The printer's lid is a bent steel skin, 1.5 mm thick and 686 mm wide, open at both sides. Please design the piece that closes a side; we need 3,000 a year.

Datum: the lid's lower front outside corner, y to the rear, z up. The skin's outside runs through (0, 0), (0, 93), (295.2, 237), (583.5, 237), (713, 107.5) and (713, 83), where it stops. Inside radii are 20 mm at (0, 93) and 1.5 mm elsewhere. At the bottom front the skin turns inward as a 33.5 mm lip.

Below z = 83 at the rear, the printer's fixed rear wall ends 10 mm inboard of the lid's side. Your piece should close the side there too.

A hand lifts the front edge with up to 30 N, and a gas spring pushes on the roof with up to 135 N, 43 mm inboard. The outside is visible and must look like one piece with the skin, which is powder coated.

The piece has to close the profile, stiffen the skin's edge and disappear under the paint. I use the skin's own material, 1.5 mm DC01 steel, so both weld evenly and take one powder coat.

It is a flat laser-cut plate with no bends. Its outline is the lid's outside profile moved inward by 1.5 mm, so it drops inside the skin and lies flush with its side edge. The seam can then be welded from outside and ground flat. The corners follow the skin's inside: 20 mm at the nose and 1.5 mm at the others, which leaves no gap to fill.

The bottom edge lies 1.5 mm above the datum, on top of the front lip. At the rear the plate runs down to that same level instead of stopping with the skin at 83 mm, so it closes the side as far as the fixed wall. Standing on edge, the plate carries the hand and spring loads in its own plane. Being flat, the same blank serves both sides.

The model, in FreeCAD:

```python
"""Lid end, drawn flat: x is the brief's y, but counted from 368.5 mm behind its datum; y is the brief's z; z is the plate's thickness."""

from math import radians, tan

import FreeCAD as App
import Part
from FreeCAD import Vector

DEPTH = 737
HEIGHT = 1029
SHEET = 1.5
PLATE = 3
DOOR_DEEP = 20
DOOR_GAP = 4
SIDE_H = 711
CASTER_H = 66
FRONT, BACK = -DEPTH / 2, DEPTH / 2 - DOOR_DEEP - DOOR_GAP
SIDE_Z = CASTER_H + PLATE
DECK_Z = SIDE_Z + SIDE_H
RIM_H = 10
SEAL_T = 2
LID_Z = DECK_Z + RIM_H + SEAL_T
APRON_H, NOSE_R, SLOPE, TOP_BACK = 93, 20, 26, 215
LID_LINE = [(BACK, 0), (BACK, HEIGHT - LID_Z - BACK + TOP_BACK), (TOP_BACK, HEIGHT - LID_Z),  # rear slope
            (FRONT + (HEIGHT - LID_Z - APRON_H) / tan(radians(SLOPE)), HEIGHT - LID_Z), (FRONT, APRON_H), (FRONT, 0)]

nose = Vector(FRONT, APRON_H, SHEET / 2)


def upright_edges(shape):
    return [e for e in shape.Edges if e.BoundBox.ZLength > SHEET / 2]


def nose_distance(edge):
    return (edge.CenterOfMass - nose).Length


points = [Vector(x, y, 0) for x, y in LID_LINE]
outline = Part.Face(Part.makePolygon(points + points[:1]))
end = outline.makeOffset2D(-SHEET).extrude(Vector(0, 0, SHEET))

end = end.makeFillet(SHEET, [e for e in upright_edges(end) if nose_distance(e) > 2 * SHEET])
end = end.makeFillet(NOSE_R, [min(upright_edges(end), key=nose_distance)])

result = end
Part.show(result)
```
